Design the outer half of an arm hinge for a spraying drone: it carries the arm tube and folds 90° downward by hand.

Datum: centre of the joint face on the arm's axis, x outward, z up, mm.

- Arm tube: 40 outside, straying by 0.15, its end at x = 22.
- Pivot pin: 8, at x = −11.5, z = −32.5, through a fixed knuckle 22 wide over its bush flanges.
- Fixed joint face: 46 square, at x = 0.
- Folded, the arm rests on the knuckle's flat front at x = −2, which reaches down to z = −60.
- A latch hook 11 wide grips a 6 mm pin at x = 14, z = 34, with up to 300 N.
- Three leads, up to 4.5 thick, pass through the middle.
- Rotor thrust: up to 197 N upward at x = 365. The joint must close fully despite scatter in the pivot's position.
- Outdoors, in spray. 800 a year.

Thrust turns the arm about the pivot with 197 N × 0.377 m = 74 N m and presses the joint shut; the latch adds 300 N × 0.0665 m = 20 N m. The face therefore bears only on an 11 mm land along its top, about 50 mm above the pivot, where the force is lowest: 1.9 kN, or 5 MPa. The rest is relieved by 0.3 mm, so contact near the pivot cannot hold the top open.

The fork has 22.4 mm between its tines, leaving 0.2 mm each side of the knuckle. Each tine is 11.8 mm thick; at the eye (1880 − 300) / 2 = 790 N on 118 mm² is 7 MPa.

Behind a 46 mm square block, an eight-sided sleeve holds the tube in a bonded seat, 40.3 mm wide and 50 mm deep. Two M3 threads in its sides take pinning screws. A 37.5 mm bore passes the leads.

Two ears 11.4 mm apart carry the catch pin. Fork, seat and ears need true positions to each other, so the piece is milled from 6061-T6.

CAD program (OpenSCAD, mm):

```openscad
// Folding half. Only the land of its face meets the fixed joint face, far from the pivot, so the joint shuts fully and the latch reaches its pin.

$fn = 96;
eps = 0.01;

TUBE_D = 40;
TUBE_PLAY = 0.3;
LEAD_IN = 0.5;
SIDE_SCREW = 3;                 // the thread of the screws that pin the arm tubes
HINGE_W = 46;
HINGE_L = 72;
HINGE_BLOCK = 22;
HINGE_SEAT = 50;
HINGE_BORE = 37.5;
HINGE_SCREW = 7;                // the tubes' screws: from the socket's mouth,
SIDE_LEAN = 90;                 // and round from the top
FACE_LAND = 11;                 // the folding half's face bears along its top
FACE_RELIEF = 0.3;              // and is relieved below
PIVOT_X = -11.5;
PIVOT_Z = -32.5;
PIVOT_D = 8;
LUG_R = 9;
KNUCKLE_W = 20;
END_PLAY = 0.2;
BUSH_FLANGE_T = 1;
LATCH_Z = 34;
CATCH_X = 14;
LATCH_PIN_D = 6;
EARS_W = 24;
EAR_R = 6.5;
EAR_GAP = 11.4;
EAR_ROOT = 5.2;

HINGE_HALF = HINGE_W / 2;

// A tube's seat from z = 0 down, with its lead-in.
module socket_bore(d, depth) {
    rotate_extrude()
        polygon([[0, eps], [0, -depth], [d / 2, -depth], [d / 2, -LEAD_IN],
                 [d / 2 + LEAD_IN, 0], [d / 2 + LEAD_IN, eps]]);
}

// A square block at the joint and an eight-sided socket, along X.
module hinge_sleeve() {
    difference() {
        union() {
            translate([0, -HINGE_HALF, -HINGE_HALF])
                cube([HINGE_BLOCK, HINGE_W, HINGE_W]);
            translate([HINGE_BLOCK - eps, 0, 0])
                rotate([90, 0, 90])
                    linear_extrude(HINGE_L - HINGE_BLOCK + eps)
                        rotate(22.5)
                            circle(HINGE_HALF / cos(22.5), $fn = 8);
        }
        translate([HINGE_L, 0, 0])
            rotate([0, 90, 0])
                socket_bore(TUBE_D + TUBE_PLAY, HINGE_SEAT);
        rotate([0, -90, 0])
            socket_bore(HINGE_BORE, HINGE_BLOCK + eps);
        for (side = [-1, 1])
            rotate([side * SIDE_LEAN, 0, 0])
                translate([HINGE_L - HINGE_SCREW, 0, HINGE_HALF])
                    cylinder(h = HINGE_HALF / 2, d = SIDE_SCREW, center = true);
    }
}

// Two ears on top of a hinge half.
module ears(x) {
    translate([x, 0, 0])
        difference() {
            union() {
                rotate([90, 0, 0])
                    linear_extrude(EARS_W, center = true) {
                        translate([0, LATCH_Z])
                            circle(EAR_R);
                        translate([-EAR_R, HINGE_HALF - eps])
                            square([2 * EAR_R, LATCH_Z - HINGE_HALF + eps]);
                    }
                rotate([90, 0, 90])
                    linear_extrude(2 * EAR_R, center = true)
                        difference() {
                            translate([-EARS_W / 2 - EAR_ROOT, HINGE_HALF - eps])
                                square([EARS_W + 2 * EAR_ROOT, EAR_ROOT + eps]);
                            for (side = [-1, 1])
                                translate([side * (EARS_W / 2 + EAR_ROOT), HINGE_HALF + EAR_ROOT])
                                    circle(EAR_ROOT);
                        }
            }
            cube([2 * HINGE_L, EAR_GAP, 2 * HINGE_L], center = true);
        }
}

// A hole that is reamed in line, from a chamfered mouth at y to the far side.
module cross_bore(x, y, z, d) {
    translate([x, y, z])
        rotate([-90 * sign(y), 0, 0])
            socket_bore(d, 2 * abs(y) + eps);
}

FORK_IN = KNUCKLE_W / 2 + BUSH_FLANGE_T + END_PLAY;
FORK_ROOT = 16;

// The two lugs that hold the pivot, rooted under the block.
module fork() {
    difference() {
        rotate([90, 0, 0])
            linear_extrude(HINGE_W, center = true) {
                polygon([[PIVOT_X, PIVOT_Z - LUG_R], [2, PIVOT_Z - LUG_R],
                         [FORK_ROOT, PIVOT_Z + 1], [FORK_ROOT, -HINGE_HALF + eps],
                         [FACE_RELIEF + eps, -HINGE_HALF + eps], [FACE_RELIEF, -HINGE_HALF],
                         [FACE_RELIEF, PIVOT_Z + LUG_R], [PIVOT_X, PIVOT_Z + LUG_R]]);
                translate([PIVOT_X, PIVOT_Z])
                    circle(LUG_R);
            }
        cube([2 * HINGE_L, 2 * FORK_IN, 2 * HINGE_L], center = true);
    }
}

difference() {
    union() {
        difference() {
            hinge_sleeve();
            translate([-eps, -HINGE_HALF - eps, -HINGE_HALF - eps])
                cube([FACE_RELIEF + eps, HINGE_W + 2 * eps, HINGE_W - FACE_LAND + eps]);
        }
        ears(CATCH_X);
        fork();
    }
    cross_bore(CATCH_X, -EARS_W / 2, LATCH_Z, LATCH_PIN_D);
    cross_bore(PIVOT_X, HINGE_HALF, PIVOT_Z, PIVOT_D);
}
```
